The suction fan of a floor scrubber hangs under a moulded plastic tank and draws air down through a 50 mm pipe that ends flush with the tank's underside. This part seals the joint. About the pipe's axis, the fan's flat top face reaches from its 48 mm inlet out to 129 mm diameter; its mounting ears hold that face 3.5 mm below the tank. The moulded surface isn't truly flat, the fan vibrates, and the suction reaches 15 kPa. 400 a year are wanted, and a dealer must be able to renew it.

With the gap fixed at 3.5 mm by the fan's ears, the seal must be soft enough to fill an uneven surface without lifting the fan off its seats. A ring of closed-cell foam does that; open-cell foam would let air leak through it, even squeezed. The ring doesn't quiet the fan: the ears sit hard against the tank and carry the vibration past the foam.

I make it 5 mm thick, so bolting up the fan squeezes it by 1.5 mm, nearly a third. Where the moulding is half a millimetre low, the foam is still compressed.

The ring is 110 mm outside and 58 mm inside. The hole clears the pipe by 4 mm all round, so the foam can't be drawn into the air stream if it is stuck on slightly off centre. The outside stays 9.5 mm within the fan's flat face. That leaves a sealing width of 26 mm. A steel-rule die cuts it from sheet in one stroke.

CAD program (CadQuery, mm):

```python
"""Fan gasket."""

import cadquery as cq

d = 110
wall = 26
length = 5

result = cq.Workplane("XY").circle(d / 2).circle(d / 2 - wall).extrude(length)
```
